Each corner of a carrier has a light that shines out through a bent acrylic diffuser, 17 mm high. An LED strip, 10 mm wide and 2.1 mm high with its lamps, 2 W, needs something behind the diffuser to stick on, facing out and kept cool. Seen from above, the diffuser's back runs straight for 15 mm along the flank, round a 65.5 mm radius for 73.5 degrees, then about 35 mm along the end, almost straight. When the body is lifted off, it passes a sensor that reaches 55 mm from the corner's centre. The part is fixed to the diffuser only. There are two left-hand and two right-hand corners on every vehicle, so 480 a year.

I choose an aluminium LED channel, 17 x 5.5 mm, and bend it round a form with its open side out. Aluminium spreads the strip's 2 W along the whole piece, and a stock profile needs no tool of our own except the form.

Its rims, 2 mm each, follow the diffuser's back at a radius of 65.5 mm and are glued to it. Between them the 13 mm wide floor takes the 10 mm strip. The channel is 4.5 mm deep inside, so 2.4 mm of air remain between lamps and diffuser.

At 5.5 mm overall, its back runs at a radius of 60 mm and passes the sensor with 5 mm to spare. A deeper channel would blend the lamps' spots better but use up that gap.

The section is the same top and bottom. Turned over, a left corner's carrier fits a right corner, so one bend covers all four.

CAD program (OpenSCAD, mm):

```openscad
// Light carrier. An aluminium channel whose rims lie on the back of the diffuser; it also cools the LEDs.
//
// The origin is the middle of the vehicle, at half the channel's height; the corner's centre is at (CORNER_X, CORNER_Y), and z is up.

$fn = 96;  // also the number of steps in each arc of the outline

HALF_W = 265;
HALF_L = 430;
END_R = 750;
CORNER_R = 70;
BLEND = 2;  // flat between the rolled end and the rolled corner
END_CENTRE = HALF_L - END_R;
CORNER_X = HALF_W - CORNER_R;
CORNER_Y = END_CENTRE + sqrt(pow(END_R - CORNER_R, 2) + pow(BLEND, 2) - pow(CORNER_X, 2));
END_ANGLE = atan2(CORNER_X, CORNER_Y - END_CENTRE) - atan2(BLEND, END_R - CORNER_R);
SHEET = 1.5;
LIGHT_Y = 326;
LIGHT_X = 191;
DIFFUSER_T = 3;
DIFFUSER_H = 17;
DIFFUSER_LAP = 10;
// a channel behind the diffuser, on whose floor the LED strip sticks and faces out
CARRIER_DEEP = 5.5;
CARRIER_FLOOR = 1;
CARRIER_RIM = 2;
CARRIER_INSET = SHEET + DIFFUSER_T;
STRIP_INSET = CARRIER_INSET + CARRIER_DEEP - CARRIER_FLOOR;
REACH = 12;  // how far the band's end cuts run to either side of the skin

function arc(centre, r, from, to) =
    [for (i = [0:$fn]) let (a = from + (to - from) * i / $fn) centre + r * [cos(a), sin(a)]];

// A point so far out from the side that faces +x.
function on_side(y, out) = [HALF_W + out, y];

// A point so far out from the end that faces +y, square to its skin at x.
function on_end(x, out) =
    let (a = asin(x / END_R)) [0, END_CENTRE] + (END_R + out) * [sin(a), cos(a)];

// The +x +y quarter of the body's outline from above, so far inside the shell's skin.
module plan(inset = 0) {
    polygon(concat(
        [[0, 0]],
        arc([0, END_CENTRE], END_R - inset, 90, 90 - END_ANGLE),
        arc([CORNER_X, CORNER_Y], CORNER_R - inset, 90 - END_ANGLE, 0),
        [[HALF_W - inset, 0]]
    ));
}

// A band between two insets of the outline, round the corner at +x +y, that runs lap past the light slot's ends.
module corner_band(outer, inner, lap) {
    y = LIGHT_Y - lap;
    x = LIGHT_X - lap;
    intersection() {
        difference() {
            plan(outer);
            plan(inner);
        }
        polygon([
            on_side(y, -REACH),
            on_side(y, REACH),
            [HALF_W + REACH, on_end(x, REACH)[1]],
            on_end(x, REACH),
            on_end(x, -REACH)
        ]);
    }
}

difference() {
    linear_extrude(height = DIFFUSER_H, center = true)
        corner_band(CARRIER_INSET, CARRIER_INSET + CARRIER_DEEP, DIFFUSER_LAP);
    linear_extrude(height = DIFFUSER_H - 2 * CARRIER_RIM, center = true)
        corner_band(SHEET, STRIP_INSET, DIFFUSER_LAP + 1);
}
```
